Design the piece that carries the front end of a drive wheel's shaft under the frame rail of a wire-riding robot.

- Datum: the axle's centre, and the plane of the bearing's wheel-side face; "out" is away from the wheel.
- Bearing: self-aligning, 15 × 35 × 14 mm. It must be located endwise here.
- Shaft end: a 17 mm washer and an M6 hexagon bolt, from 14 to 21 mm out, which a spanner must reach.
- Bearing cap: a ring 52 mm across on the datum plane, with three equally spaced M3 screws on a 44 mm circle.
- Rail: inner face 32 mm out, underside 35 mm above the axle, 25 mm high. Two M6 bolts come through it, 24 mm either side of the axle and 47.5 mm above it.
- The wheel's flank is 16 mm inward of the datum.
- Load: 105 N upward at the bearing. Rain.
- 20 a year.

The bearing sits 25 mm inboard of the rail, so the 105 N also tries to tip the hanger: 105 × 25 / 12.5 = 210 N, or 105 N on each M6 bolt. That is little, and the shape can follow the neighbours.

It is milled from 6061-T6, with the bearing seat bored in the same setting as the outline. The upper part is a block 72 mm long that reaches the full 32 mm to the rail. Below, it thins to a 16 mm lug, rounded to a 26 mm radius about the axle. The seat is 14 mm deep; the 2 mm left behind it forms a shoulder, and a 28 mm eye lets the washer and spanner through.

A pocket 32 × 18 mm, open to the rail, lightens the block and leaves a 4 mm floor. The M6 threads lie outside it, 14 mm deep. The lowest cap-screw hole is drilled right through, but that drains only the hole itself: 3 mm of metal part it from the bearing seat. The rail closes the pocket, and rain that creeps in along the joint would stay there. So a notch 4 mm wide and 4 mm deep, in the middle of the rail face, leads from the pocket down through the 3.5 mm wall under it; it is milled in the same setting as the pocket.

The model, in build123d:

```python
"""Wheel hanger. z = 0 is the face toward the wheel."""

import math
from build123d import *

Z = Vector(0, 0, 1)
CUT = Mode.SUBTRACT
ENDS = SIDES = (1, -1)
PITCH = {3: 0.5, 4: 0.7, 5: 0.8, 6: 1, 8: 1.25, 16: 1.5}
LEAD_IN = 0.5
WIRE_D = 10
WIRE_Z = 330
RAIL_W = 20
RAIL_H = 25
RAIL_Y = 85
RAIL_TOP = 445
RAIL_IN = RAIL_Y - RAIL_W / 2
RAIL_Z, RAIL_UNDER = RAIL_TOP - RAIL_H / 2, RAIL_TOP - RAIL_H
ROOT_D = 100
AXLE_Z = WIRE_Z + (WIRE_D + ROOT_D) / 2
WHEEL_BEARING = (15, 21, 35, 14)
HANGER_L, HANGER_IN, HANGER_LUG, HANGER_R, HANGER_EYE, HANGER_BOLT = 72, 43, 16, 26, 28, 24
POCKET_L, POCKET_H, POCKET_R, POCKET_FLOOR = 32, 18, 4, 4  # lightens the block at the rail
DRAIN = 4  # width and depth of the notch that drains the pocket
CAP_PCD = 44


def outline(points, plane=Plane.XY):
    """A polygon of (u, v) corners; a third number rounds that corner."""
    with BuildSketch(plane) as sketch:
        Polygon(*[p[:2] for p in points], align=None)
        for u, v, r in (p for p in points if len(p) > 2):
            fillet(sketch.vertices().sort_by_distance((u, v, 0))[0], r)
    return sketch.sketch


def rounded(u0, u1, v0, v1, r, plane=Plane.XY):
    return outline([(u0, v0, r), (u1, v0, r), (u1, v1, r), (u0, v1, r)], plane)


def block(x0, x1, y0, y1, z0, z1, mode=Mode.ADD):
    with Locations(((x0 + x1) / 2, (y0 + y1) / 2, (z0 + z1) / 2)):
        Box(abs(x1 - x0), abs(y1 - y0), abs(z1 - z0), mode=mode)


def rod(d, start, way, length, mode=Mode.ADD):
    with Locations(Plane(start, z_dir=way)):
        Cylinder(d / 2, length, align=(Align.CENTER, Align.CENTER, Align.MIN), mode=mode)


def taper(d0, d1, start, way, length, mode=Mode.ADD):
    with Locations(Plane(start, z_dir=way)):
        Cone(d0 / 2, d1 / 2, length, align=(Align.CENTER, Align.CENTER, Align.MIN), mode=mode)


def hole(d, mouth, into, depth):
    rod(d, mouth, into, depth, CUT)


def through(d, point, way):
    hole(d, Vector(point) - way * 600, way, 1200)


def seat(d, mouth, into, depth):
    """A fitting bore with its lead-in."""
    hole(d, mouth, into, depth)
    taper(d + 2 * LEAD_IN, d, mouth, into, LEAD_IN, CUT)


def tapped(d, mouth, into, depth):
    """A blind thread, its core drilled three pitches deeper."""
    core, deep = d - PITCH[d], depth + 3 * PITCH[d]
    hole(d, mouth, into, depth)
    hole(core, mouth, into, deep)
    taper(core, 0, Vector(mouth) + into * deep, into, 0.3 * core, CUT)


def polar(r, degrees):
    return r * math.cos(math.radians(degrees)), r * math.sin(math.radians(degrees))


def circle_of(pcd, count, first):
    return [polar(pcd / 2, first + 360 * k / count) for k in range(count)]


CAP_HOLES = circle_of(CAP_PCD, 3, 60)


def hanging_plate():
    """The hanger's outline: as long as its block at the rail, it narrows to a round end about the axle."""
    top, under, r = RAIL_TOP - AXLE_Z, RAIL_UNDER - AXLE_Z, HANGER_R
    with BuildSketch() as sketch:
        Polygon((-HANGER_L / 2, top), (-HANGER_L / 2, under), (-r, under - 12), (-r, 0), (r, 0), (r, under - 12), (HANGER_L / 2, under), (HANGER_L / 2, top), align=None)
        Circle(r)
        fillet([v for v in sketch.vertices() if abs(v.Y - under + 12) < 0.01], 12)
    return sketch.sketch


POCKET = (-POCKET_L / 2, POCKET_L / 2, RAIL_Z - AXLE_Z - POCKET_H / 2, RAIL_Z - AXLE_Z + POCKET_H / 2)

deep = RAIL_IN - HANGER_IN
with BuildPart() as part:
    extrude(hanging_plate(), HANGER_LUG)
    block(-HANGER_L / 2, HANGER_L / 2, RAIL_UNDER - AXLE_Z, RAIL_TOP - AXLE_Z, 0, deep)
    extrude(rounded(*POCKET, POCKET_R, Plane.XY.offset(POCKET_FLOOR)), deep, mode=CUT)
    block(-DRAIN / 2, DRAIN / 2, RAIL_UNDER - AXLE_Z, RAIL_Z - AXLE_Z, deep - DRAIN, deep, CUT)  # from the pocket down, along the rail
    seat(WHEEL_BEARING[2], (0, 0, 0), Z, WHEEL_BEARING[3])
    through(HANGER_EYE, (0, 0, 0), Z)
    for u, v in CAP_HOLES:
        tapped(3, (u, v, 0), Z, 8)
    through(3 - PITCH[3], (*CAP_HOLES[-1], 0), Z)  # the lowest is drilled through, and drains itself
    for e in ENDS:
        tapped(6, (e * HANGER_BOLT, RAIL_Z - AXLE_Z, deep), -Z, 14)

result = part.part
```
